- Rear wall of the box-shaped lid of a portable record player; it carries the lid's half of two hinges.
- Datum: inner face, middle of the length, rim edge.
- Flush with the base below: 354 mm long; 45 mm from rim to top.
- Top panel: 6 mm thick, flush with the lid's top. Its tongue is 2.8 mm thick, projects 2.8 mm and lies against the panel's inner side; the tongue's corners have an 8 mm radius.
- Two side walls butt against the inner face, their own inner faces 168 mm either side of the middle. Each has an end tongue 2.8 mm thick and 2.8 mm long, flush with its inner face.
- Hinge rivets, 3 mm: 72.5, 87.5, 122.5 and 137.5 mm either side of the middle, 9.5 mm from the rim. Each may pull with about 55 N.
- Pressed corner caps, 10.5 mm inside radius, fit over a 0.5 mm covering.
- Dry rooms. 200,000 a year.

The wall has to hold glue, rivets and a wrapped covering, and it is flat, so I rout it from 9 mm MDF. One 3 mm groove, 3 mm deep, takes the panel's tongue along the top and the side walls' tongues at both ends. It leaves 0.2 mm for glue. Under the rounded outside edge along the top the board behind it thins to about 1.9 mm, which the panel's glued tongue backs up. At the two top corners it thins to about 1.5 mm over a small hollow, since the panel's tongue is rounded off there; only the corner caps cover these spots. The groove's outer corners are rounded, as a cutter leaves them.

The outside edges at the top and both ends have a 10 mm radius, which with 0.5 mm of covering fills the 10.5 mm corner caps. The rim's two edges get 1 mm, so that the covering folds over them without a sharp crease.

Eight 3.1 mm holes go straight through for the hinge rivets. They lie 9.5 mm from the rim, about three diameters of board, and the rivets clamp the full 9 mm thickness.

The model, in FreeCAD:

```python
"""Lid back. The origin is on the inner face, at the middle of the lid's top edge; the rim is at y = 45, and z points outward."""

import FreeCAD as App
import Part
from FreeCAD import Vector

CASE_W = 355
LID_H = 46
EDGE_R = 10
RIM_R = 1
SKIN = 0.5
WALL = 9
PANEL = 6
TONGUE = 3
WOOD_Y = CASE_W / 2 - SKIN
IN_Y = WOOD_Y - WALL
LID_WALL = LID_H - 2 * SKIN
HINGE_Y = 105
HINGE_L = 80
RIVET_HOLE = 3.1
RIVET_EDGE = 10
KNUCKLE_W = 15
TOL = 1e-3


def pair(pitch, middle=0):
    return [middle - pitch / 2, middle + pitch / 2]


KNUCKLES = [x for middle in pair(HINGE_L - 2 * KNUCKLE_W) for x in pair(KNUCKLE_W, middle)]
BACK_RIVETS = [(middle + x, RIVET_EDGE) for middle in pair(2 * HINGE_Y) for x in KNUCKLES]

height = LID_WALL
rivets = BACK_RIVETS

wall_section = Part.makeBox(2 * WOOD_Y, height, WALL, Vector(-WOOD_Y, 0, 0))
rim_edges = [
    e for e in wall_section.Edges
    if e.CenterOfMass.y > height - TOL and abs(e.CenterOfMass.x) < TOL
]
wall_section = wall_section.makeFillet(RIM_R, rim_edges)

# one groove for the tongues of panel and sides
groove = Part.makeBox(
    2 * (IN_Y + TONGUE), 2 * height, TONGUE, Vector(-IN_Y - TONGUE, PANEL - TONGUE, 0)
)
upright_edges = [e for e in groove.Edges if TOL < e.CenterOfMass.z < TONGUE - TOL]
groove = groove.makeFillet(TONGUE / 2, upright_edges)
groove = groove.cut(Part.makeBox(2 * IN_Y, 2 * height, TONGUE, Vector(-IN_Y, PANEL, 0)))

bores = [
    Part.makeCylinder(RIVET_HOLE / 2, WALL, Vector(x, height + SKIN - drop, 0))
    for x, drop in rivets
]

# the outer edges are rounded all round, except at the rim
bottom = WALL - 2 * EDGE_R
wall = Part.makeBox(2 * WOOD_Y, height, 2 * EDGE_R, Vector(-WOOD_Y, 0, bottom))
outer_edges = [
    e for e in wall.Edges
    if e.CenterOfMass.y < height - TOL and e.CenterOfMass.z > bottom + TOL
]
wall = wall.makeFillet(EDGE_R, outer_edges)
wall = wall.common(wall_section).cut(groove).cut(bores)

result = wall.removeSplitter()
Part.show(result)
```
